Design the link that passes a piston's push to the guided table above it, and nothing else. The piston may sit slightly to one side, or higher or lower, and must not feel the table's loads.

Take the top of the piston's head as height 0. The head is 14 mm along the travel, 18 mm across and 2 mm thick. The cylinder's top lies at -2.6. The head stands on a 3 mm neck that is 40 mm long along the travel, and beyond the head the neck's top lies at -2.2. The table has a round pocket, 25.1 mm in diameter, centred over the head, with its roof at 5.7 and its rim at -1.1. A channel 16.6 mm wide cuts it along the travel, for a dust band whose underside comes down to 5.3 near the pocket's edge. The link also holds a shaft of 3 x 20 mm, lying across the travel with its axis at 3.8, and leaves room for a roller of 7 mm diameter and 7 mm length on it.

Thrust is 393 N either way, reversing every stroke, with as little lost motion as practical. Build rate: 2,000 a year.

Thrust must pass along one axis while the others stay free. A round block in the pocket, slotted across for the head, does this with two plain fits. I turn it from free-cutting steel and mill the two slots, then black it.

The ring is 25 mm in diameter, 0.1 mm under the pocket. The lower slot is 14.1 mm wide and 2 mm deep, so lost motion adds up to about 0.23 mm, counting the ring's slight entry into the channel. The slot runs right through, and the head can slide sideways in it. Bearing stress is 393 N over 18 x 2 mm, 11 MPa.

The ring is 7.1 mm tall and its top stands at 5.1, which clears the band. The shaft stands 0.2 mm higher and leaves 0.4 mm below the pocket's roof for height errors.

A 10 mm bore takes the roller. The shaft drops into an upper groove 3.1 mm wide, whose closed ends keep it from wandering out sideways.

CAD program (CadQuery, mm):

```python
"""Coupler. Tight on the piston's head (YOKE_HEAD) along the travel, which is y; free across it, and up and down in the table.
z = 0 is the cylinder's underside, so the head's top, height 0 in the brief, is at z = 40.6."""

import cadquery as cq

TUBE_H = 38
LINING_T = 0.6
BAND_RISE = 10.5
YOKE_HEAD_L = 14
YOKE_HEAD_Z = 40.6
PIN_D = 3
PIN_L = 20
COUPLER_D, COUPLER_BORE, COUPLER_Z = 25, 10, (38.6, 45.7)
COUPLER_PLAY = 0.1
ROLLER_D = 7
ROLLER_Z = TUBE_H + BAND_RISE - LINING_T - ROLLER_D / 2


def turned(profile):
    """A solid of revolution about z from (radius, z) corners."""
    return cq.Workplane("XZ").polyline(profile).close().revolve(360, (0, 0, 0), (0, 1, 0))


def coupler_profile():
    (z0, z1), r, bore = COUPLER_Z, COUPLER_D / 2, COUPLER_BORE / 2
    return [(bore, z0), (r - 0.3, z0), (r, z0 + 0.3), (r, z1 - 0.5), (r - 0.5, z1), (bore, z1)]


yoke_slot = (
    cq.Workplane("XY")
    .workplane(offset=YOKE_HEAD_Z)
    .rect(COUPLER_D + 2, YOKE_HEAD_L + COUPLER_PLAY)
    .extrude(-5)
)
pin_slot = (
    cq.Workplane("XY")
    .workplane(offset=ROLLER_Z - PIN_D / 2)
    .slot2D(PIN_L + PIN_D + COUPLER_PLAY, PIN_D + COUPLER_PLAY)
    .extrude(5)
)

result = turned(coupler_profile()).cut(yoke_slot).cut(pin_slot)
```
